Design the toothed wheel that walks a carriage along a steel hook-link chain of 30 mm pitch. The chain's hooks are 9 mm round, and the gap between a link's side bars narrows to 12.4 mm. The wheel sits on a 45 mm drum with an 8 x 7 mm key that stands 3 mm out of the shaft and, because its end is round, offers only 3 mm of straight flank here, between a shoulder and a gear hub 8.2 mm apart. The yoke leaves a radius of 61 mm. Torque reaches 35 N m, and at 2.5 rpm the chain must run 675 mm/min. Hooks swing in under load, with garnet grit about. Yearly need: 40.

The chain runs 675 / 2.5 = 270 mm a turn, or nine links, which gives nine teeth and a pitch radius of 15 / sin 20° = 43.9 mm. The outside is 100 mm, so the teeth stand 6 mm above the pitch line and stay clear of the yoke.

The outline is flat, so I laser-cut it from 10 mm C45 plate and face it to 8. That leaves 0.2 mm of end room on the drum and 2.2 mm on each side between the link bars. Each pocket has a 4.8 mm radius for the 4.5 mm hook. The flanks curve away at 15 mm radius, so that a hook swinging in does not catch the tip.

The key passes 35 / 0.0225 = 1,560 N through 3 x 3 mm of straight flank, or 173 MPa, about half the yield of plain C45. Grit between hook and flank is the harder duty, so the wheel is hardened to 38 HRC. The 45 mm bore is ground afterwards, because hardening moves it.

CAD program (CadQuery, mm):

```python
"""Sprocket. A pocket for each hook of the chain, the first on +x; the flanks curve away from the hook's swing."""

import math
import cadquery as cq

KEY8 = (8, 7, 25, 4, 3.3)
CHAIN_PITCH = 30
PLATE_T = 8
SPROCKET_TEETH = 9
SPROCKET_D = 100
POCKET_R = 4.8
POCKET_FLANK = 25
TOOTH_R = 15
SPROCKET_R = CHAIN_PITCH / 2 / math.sin(math.pi / SPROCKET_TEETH)
DRUM_SEAT = 45


def hub_keyway(bore, key):
    """A broached keyway on +x, to be cut."""
    return cq.Workplane("XY").box(bore / 2 + key[4], key[0], 400, centered=(False, True, True))


def flank(turn):
    """The point on the upper flank where it has turned so many degrees from the pocket."""
    start = math.radians(POCKET_FLANK)
    heading = math.radians(POCKET_FLANK + turn)
    return (
        -(POCKET_R + TOOTH_R) * math.sin(start) + TOOTH_R * math.sin(heading),
        (POCKET_R + TOOTH_R) * math.cos(start) - TOOTH_R * math.cos(heading),
    )


(x0, y0), (xm, ym), (x1, y1) = flank(0), flank(22.5), flank(45)
pocket = (
    cq.Workplane("XY")
    .moveTo(x0, y0)
    .threePointArc((xm, ym), (x1, y1))
    .lineTo(TOOTH_R, y1)
    .lineTo(TOOTH_R, -y1)
    .lineTo(x1, -y1)
    .threePointArc((xm, -ym), (x0, -y0))
    .threePointArc((-POCKET_R, 0), (x0, y0))
    .close()
    .extrude(PLATE_T)
)

sprocket = (
    cq.Workplane("XY")
    .circle(SPROCKET_D / 2)
    .circle(DRUM_SEAT / 2)
    .extrude(PLATE_T)
    .polarArray(SPROCKET_R, 0, 360, SPROCKET_TEETH)
    .eachpoint(lambda loc: pocket.val().moved(loc), combine="cut")
    .cut(hub_keyway(DRUM_SEAT, KEY8))
)

result = sprocket
```
